An underwater lamp for 100 m has a glass disc, 28 mm across and 2.5 thick, that must be pressed onto the flat face of its aluminium body against a rubber seal that pushes back with roughly 150 N; this part does the pressing. From that face, the datum, the body carries a male M30 × 1 thread from about 2 to 7 mm back, then a groove 28.6 mm across to 9 mm back, and is 30 mm across behind that, its light bore is 23 mm wide, and the front 4 mm of the finished lamp locate a plastic shroud bored 33.5 mm. Two lamps a vehicle make 3,000 a year, used in salt water.

At depth the sea itself pushes the glass onto the body, so the ring only has to beat the seal at the surface. A light threaded ring does that: 11 mm long, 33 mm outside, with 1.5 mm of wall over the M30 × 1 thread. The outside leaves about 0.25 mm all round in the shroud.

Its front lip is 1.5 mm thick and opens to 25.2 mm, wider than the 23 mm light bore, while covering 1.4 mm of the glass's edge. A seat of 28.2 mm centres the disc. The seat is only 2 mm deep, so the 2.5 mm glass stands proud and meets the body before the ring can bottom.

Every surface is round about one axis, so the ring is turned from bar in one clamping. 6061-T6 matches the body, which avoids a galvanic pair, and black anodising protects it. It has no flats, so it is gripped by its outside, and thread-locker holds it.

CAD program (CadQuery, mm):

```python
"""Lamp ring. Z = 0 is its front and +Z points out to sea; the body's flat face, the brief's datum, lies at Z = -4."""

import cadquery as cq

LAMP_R = 15
LAMP_RING_R = 16.5
LAMP_GLASS = (28, 2.5)
LAMP_LIP = 1.5


def spun(profile):
    """A solid of revolution about Z from (radius, height) corners."""
    return cq.Workplane("XZ").polyline(profile).close().revolve(360, (0, 0, 0), (0, 1, 0))


def lamp_ring_profile():
    glass_r, seat = LAMP_GLASS[0] / 2 + 0.1, -LAMP_LIP - 2
    return [(LAMP_RING_R - 0.5, 0), (LAMP_RING_R, -0.5), (LAMP_RING_R, -11)], [(12.6, 0), (12.6, -LAMP_LIP), (glass_r, -LAMP_LIP), (glass_r, seat), (LAMP_R, seat), (LAMP_R, -11)]


outside, inside = lamp_ring_profile()

result = spun([*outside, *inside[::-1]])
```
